A 4 mm steel bar that moves the fingers of a patient plugs crosswise into this holder, at one of several places to suit finger length. Distances run outward from the nearer of two M3 fixing screws, 9 mm apart, which hold the holder flat on a plate that ends at 4.2 mm. The bar must fit at places from 15.5 to 43 mm, about 5.5 mm apart, and may not turn; its end has two flats 2.96 mm apart. A locking blade swings on an M3 shoulder screw at 50 mm, on the face away from the hand, which lies 3 mm beyond the plate's surface. The blade snaps over a 2 mm pin at 18.3 mm, set 3.4 mm off the centre line. One finger can load the bar with 38 N at 0.12 m from the holder. Rental staff will move the bar often; 500 holders a year.

The load reaches the holder as 38 N × 0.12 m = 4.6 N m. Its thinnest part is the 4 mm tang on the plate: 10.5 × 4² / 6 = 28 mm³, or 164 MPa, and more at the screw threads. With daily reversals that is too much for 6061, so I mill it from 7075 and anodise it against wear. Long use on one finger alone is to be tested.

The body is 68 × 10.5 × 7 mm. Six holes at 5.5 mm pitch leave 1.4 mm between them.

Each hole has two zones. The first 3.4 mm from the hand side is round, 4.1 mm across, and takes the bending on a full circle. Behind it two flats, 3 mm apart, take the torque. The cone left by the drill guides the bar in between them.

The tang is cut back by 3 mm, so that the outer face and its blade lie beyond the plate. A sharp inner corner at this step would roughly double the tang's 164 MPa, to about twice what 7075 bears in long reversals. The corner therefore has a radius of 2 mm; the step is at 10.5 mm, so the radius still clears the plate by 4.3 mm. Even so, about 1.2 × 164 = 200 MPa remain in the corner, a quarter more than 7075 bears in long reversals. The holder's life on one finger alone is therefore limited, and the test must show how long it may be used. The seat of the 2 mm pin has 0.03 mm of room for adhesive, because the wall beside it is too thin for a press fit.

CAD program (OpenSCAD, mm):

```openscad
// Bar holder. Its origin is the middle of the tip on the blade's face; x points outward, z to the hand, and the nearer fixing screw is at x = -54.

$fn = 96;
eps = 0.01;

LEAD_IN = 0.3;
BODY_WALL = 1.5;
OUTER_CORE_T = 3.5;
HOLDER_Z = 2;
HOLDER_L = 68;
HOLDER_W = 10.5;
HOLDER_T = 7;
TANG_L = 23.5;
HOLDER_R = 1.5;
TANG_ROOT = 2;  // radius in the corner of the tang's step, where a sharp one would double the stress
TANG_SCREWS = [54, 63];  // from the tip
SCREW_D = 3;
HOLES = 6;
HOLE_FIRST = 11;
HOLE_PITCH = 5.5;
HOLE_D = 4.1;
// each hole is round where the bar's moment peaks, and keys it by two flats in its outer half
HOLE_FLATS = 3;
HOLE_MOUTH = 3.4;
PIVOT_X = 4;
CATCH_AT = [HOLE_FIRST + (HOLES - 1.5) * HOLE_PITCH, 3.4];
CATCH_D = 2;
CATCH_SEAT = CATCH_D + 0.03;  // the walls are too thin for a press, so the pin is bonded
TANG_Z = BODY_WALL + OUTER_CORE_T - HOLDER_Z;

module through_hole(diameter) {
    translate([0, 0, -eps])
        cylinder(d = diameter, h = HOLDER_T + 2 * eps);
}

module blank() {
    linear_extrude(HOLDER_T)
        translate([-HOLDER_L + HOLDER_R, -HOLDER_W / 2 + HOLDER_R])
            offset(r = HOLDER_R)
                square([HOLDER_L - 2 * HOLDER_R, HOLDER_W - 2 * HOLDER_R]);
}

module tang_step() {
    rotate([90, 0, 0])
        linear_extrude(2 * HOLDER_W, center = true)
            offset(r = TANG_ROOT) offset(delta = -TANG_ROOT)
                translate([1 - HOLDER_L - TANG_L, -TANG_Z])
                    square([2 * TANG_L, 2 * TANG_Z]);
}

module bar_seat() {
    intersection() {
        through_hole(HOLE_D);
        translate([-HOLE_FLATS / 2, -HOLE_D, -1])
            cube([HOLE_FLATS, 2 * HOLE_D, HOLDER_T + 2]);
    }
}

module bar_hole() {
    bar_seat();
    translate([0, 0, HOLDER_T - HOLE_MOUTH]) {
        cylinder(d = HOLE_D, h = HOLE_MOUTH + eps);
        // the drill's point leads the bar in between the flats
        mirror([0, 0, 1])
            cylinder(r1 = HOLE_D / 2, r2 = 0, h = HOLE_D / 2 / tan(59));
    }
    translate([0, 0, HOLDER_T - LEAD_IN])
        cylinder(r1 = HOLE_D / 2, r2 = HOLE_D / 2 + LEAD_IN + eps, h = LEAD_IN + eps);
}

difference() {
    blank();
    tang_step();
    for (k = [0 : HOLES - 1])
        translate([-HOLE_FIRST - k * HOLE_PITCH, 0, 0])
            bar_hole();
    for (distance = concat([PIVOT_X], TANG_SCREWS))
        translate([-distance, 0, 0])
            through_hole(SCREW_D);
    translate([-CATCH_AT[0], CATCH_AT[1], 0])
        through_hole(CATCH_SEAT);
}
```
